- One pin for every hinge and cylinder eye of a tracked pump robot; 400 a year.
- Eye: 30 mm bore, 30 mm wide, turning slowly on the pin, through about 10 degrees at most. It must be greased from outside.
- Lugs: one at each side of the eye, 12.7 mm thick, with 30.3 mm holes. Their inner faces are 31 mm apart, their outer faces 56.4 mm.
- Each lug has a tapped M8 hole 24.8 mm from the pin's centre, for a screw with a 13 mm head. It may be used to stop the pin from turning in the lugs.
- The lugs must not be squeezed together.
- Largest load: 65 kN across the pin, from a lift cylinder.
- Works under muddy water.

At 65 kN, each of the two shear planes sees about 47 MPa. Bending between lugs and eye is the harder case: 32.5 kN on a 14.35 mm lever gives 466 N m, so about 180 MPa before the drillings are counted. 42CrMo4 carries that, and can be induction-hardened against grit.

The pin is turned, and its 29.94 mm journal is ground after hardening. The journal is 56.8 mm long, 0.4 mm more than the lugs. A washer and nut on the M20 end therefore tighten against the pin's own shoulder and leave the lugs free.

The head is 42 mm wide, with two flats 36 mm apart for the spanner that holds the pin while its nut is tightened. The M8 screw goes in after that, and its head stands in a round notch through the pin's head, 14 mm across and centred 24.8 mm from the pin's axis, which leaves only 1.5 degrees each way. A flat 0.3 mm from the screw's head wouldn't hold the pin: it could turn 9 degrees each way before the flat touched (24.5/24.8 is the cosine of 9 degrees), so it could follow the eye's whole swing and wear the ungreased lugs. Grease enters by an M6 nipple in the head, follows a 5 mm bore, and leaves through a 4 mm cross hole in the middle of the eye.

CAD program (build123d, mm):

```python
"""Pivot pin."""

import math
from functools import cache
from build123d import *

LEFT, RIGHT = SIDES = (-1, 1)
Z = Vector(0, 0, 1)
AXIS = [(0, 0)]  # a pattern of one, in the middle
T13 = 12.7
RELIEF = {20: (5, 16.2), 24: (5, 19.6), 27: (3, 24), 30: (3, 27), 40: (3, 37.7)}  # thread reliefs: width, diameter
PIN_D = 30
EYE_W = 30
LUG_Y = EYE_W / 2 + 0.5 + T13 / 2  # middle of each lug from the eye's
PIN_GRIP = 2 * LUG_Y + T13 + 0.4
PIN_HEAD = 8
PIN_FLATS = 36  # for the spanner that holds the pin while its nut is tightened
KEEPER, NOTCH_D = (24.8, 0), 14  # the head of a screw in the lug stands in this notch, so that the pin turns in its eye only
GREASE_WAY, NIPPLE_TAP = (5, 4), 8  # along and across the pin


def outline(points, mode=Mode.ADD):
    """Sketches a polygon; a third number rounds that corner."""
    edges, ends = [], []
    for before, (x, y, *radius), after in zip(points[-1:] + points[:-1], points, points[1:] + points[:1]):
        p = Vector(x, y)
        a, b = (Vector(*before[:2]) - p).normalized(), (Vector(*after[:2]) - p).normalized()
        half = math.radians(a.get_angle(b)) / 2
        leg = radius[0] / math.tan(half) if radius else 0
        ends.append((p + a * leg, p + b * leg))
        if radius:
            edges.append(Edge.make_three_point_arc(p + a * leg, p + (a + b).normalized() * radius[0] * (1 / math.sin(half) - 1), p + b * leg))
    edges += [Edge.make_line(a[1], b[0]) for a, b in zip(ends, ends[1:] + ends[:1]) if (a[1] - b[0]).length > 1e-6]
    add(Face(Wire(edges)), mode=mode)


def window(x0, x1, y0, y1, radius=0, mode=Mode.SUBTRACT):
    outline([(x, y, radius) if radius else (x, y) for x, y in ((x0, y0), (x1, y0), (x1, y1), (x0, y1))], mode)


def chamfered(points):
    """A turned profile (radius, z); a third number is the chamfer of that corner."""
    plain = []
    for before, (r, z, *size), after in zip(points[-1:] + points[:-1], points, points[1:] + points[:1]):
        corner = Vector(r, z)
        plain += [tuple(corner + (Vector(*p[:2]) - corner).normalized() * size[0])[:2] for p in (before, after)] if size else [(r, z)]
    return plain


def turned(profile, mode=Mode.ADD):
    with BuildSketch(Plane.XZ) as section:
        outline(profile)
    revolve(section.sketch, Axis.Z, mode=mode)


def block(x0, x1, y0, y1, z0, z1, radius=0, mode=Mode.ADD):
    with BuildSketch(Plane.XY.offset(z0)) as plan:
        window(x0, x1, y0, y1, radius, Mode.ADD)
    extrude(plan.sketch, z1 - z0, dir=Z, mode=mode)


def rod(diameter, start, end, mode=Mode.ADD):
    start, way = Vector(start), Vector(end) - Vector(start)
    add(Solid.make_cylinder(diameter / 2, way.length, Plane(start, z_dir=way)), mode=mode)


def bores(diameter, points, z0, z1, mode=Mode.SUBTRACT):
    add([Solid.make_cylinder(diameter / 2, z1 - z0, Plane((x, y, z0))) for x, y in points], mode=mode)


def threaded_end(d, shoulder, end, collar):
    """A threaded end with its relief, from the shoulder out to the axis; the collar centres the washer."""
    start, (width, root) = shoulder + collar, RELIEF[d]
    return [(d / 2, shoulder), (d / 2, start), (root / 2, start), (root / 2, start + width), (d / 2, start + width), (d / 2, end, 2), (0, end)]


PIN_END = -PIN_GRIP / 2 - PIN_HEAD


def pin_profile(stock=0):
    """The journal is hardened, and ground to size."""
    journal = PIN_D / 2 - 0.03 + stock
    return chamfered([(0, PIN_END), (21, PIN_END, 1), (21, -PIN_GRIP / 2), (journal, -PIN_GRIP / 2), (journal, PIN_GRIP / 2, 1 + stock), *threaded_end(20, PIN_GRIP / 2, PIN_GRIP / 2 + 30, 2.5)])


@cache
def make_pivot_pin():
    with BuildPart() as pin:
        turned(pin_profile())
        for side in SIDES:
            block(-25, 25, *sorted((side * PIN_FLATS / 2, side * 25)), PIN_END, -PIN_GRIP / 2, mode=Mode.SUBTRACT)
        bores(NOTCH_D, [KEEPER], PIN_END, -PIN_GRIP / 2)
        bores(6, AXIS, PIN_END, PIN_END + NIPPLE_TAP)
        bores(GREASE_WAY[0], AXIS, PIN_END, GREASE_WAY[1] / 2 + 2)
        rod(GREASE_WAY[1], (0, 0, 0), (PIN_D, 0, 0), Mode.SUBTRACT)
    return pin.part


result = make_pivot_pin()
```
